- Holds the filters of a robot vacuum's dust bin, so that owners can pull them out, knock them clean and change them.
- Filters, from the clean side: a pleated pack 61 x 38 x 8 with a soft foam edge, a foam sheet of 3, a mesh of 0.3 (both about 59 x 37).
- Slot in the bin, open at the top: 66.2 wide, 13.2 from front to back, 42 high. Foam tape 3 thick and 8 wide goes round both sides and the foot, and should be squeezed to about 2.
- On the dust side the slot has a rib at each edge, which leaves 63.4 between them. The frame must go in one way round only.
- In front of the dust side, just below the top, there is room for something to pull: 4.4 to a rib of the bin's cover. The frame's top lies level with the slot's, where the cover's foam gasket presses on it and seals it.
- A clogged filter sees 1,400 Pa.
- 50,000 a year.

Taking the squeezed tape off the slot leaves a frame 62.5 wide, 40 high and 13 thick. It is an open ABS box, moulded in a plain two-part tool with no slides.

The filters go in from the open, clean side: mesh first, then foam, then the pleats. The cavity is 59.7 x 37.2, smaller than the pleated pack, so the pack's foam edge seals and grips. A clogged pack is pushed toward the clean side with 1,400 Pa × 2,220 mm² = 3 N, and that grip has to be tested.

A grid 1.7 mm thick faces the dust and keeps the mesh in place when the frame is knocked out. Its eight windows leave 72% of the cavity's area open.

Keys 1.4 mm wide run down both clean-side edges. They make the frame 65.3 wide there, too wide for the ribs if it is turned round. With keys alike at top and foot, though, it would still go in upside down, with no tape at its foot, and so miss the brief. The keys therefore end 3 mm below the top but start 10 mm above the foot, and the bin's designer is asked for a stub 10 mm high, 2 mm deep and 1.4 mm wide at the foot of each clean-side corner of the slot. The right way up, the keys stay 2 mm above the stubs; upside down, they land on them and the frame stands 5 mm too high for the cover to shut. Without the stubs it still goes in upside down. A tab at the top stands 3.5 mm out for the fingertips.

The part in CadQuery (millimetres):

```python
"""Filter frame."""

import cadquery as cq

DRAFT = 1
DEEP_DRAFT = 0.5
FILTER_T = 13
FILTER_W = 62.5
FILTER_H = 40
PLEATS_T = 8
FOAM_T = 3
MESH_T = 0.3
FRAME_T = 1.4
FILTER_KEY = 1.4
KEY_FOOT = 10  # the keys start this far above the frame's foot, clear of the slot's stubs
FILTER_TAB = (16, 3.5)


def filter_plan(shrink=0):
    return (
        cq.Sketch()
        .rect(FILTER_W - 2 * shrink, FILTER_H - 2 * shrink)
        .vertices()
        .fillet(0.6 - min(shrink, 0.1))
    )


# z = 0 is its clean side; the grid faces the dust
frame = cq.Workplane("XY").placeSketch(filter_plan()).extrude(FILTER_T, taper=DEEP_DRAFT)

# keys down both sides, which land on the slot's stubs if the frame is upside down, and a tab to pull it by
keys = (
    cq.Workplane("XY")
    .center(0, (KEY_FOOT - 3) / 2)
    .rect(FILTER_W + 2 * FILTER_KEY, FILTER_H - KEY_FOOT - 3)
    .extrude(FRAME_T)
)
tab = (
    cq.Workplane("XY", origin=(0, FILTER_H / 2 - 2.2, FILTER_T - 0.5))
    .rect(FILTER_TAB[0], FRAME_T)
    .extrude(FILTER_TAB[1] + 0.5, taper=DRAFT)
)
frame = frame.union(keys).union(tab)

pocket = (
    cq.Workplane("XY")
    .placeSketch(filter_plan(FRAME_T))
    .extrude(PLEATS_T + FOAM_T + MESH_T, taper=DEEP_DRAFT)
)
windows = (
    cq.Workplane("XY")
    .rarray(14.2, 17.5, 4, 2)
    .rect(12.6, 15.9)
    .extrude(FILTER_T)
    .edges("|Z")
    .fillet(1)
)
frame = frame.cut(pocket).cut(windows)

result = frame
```
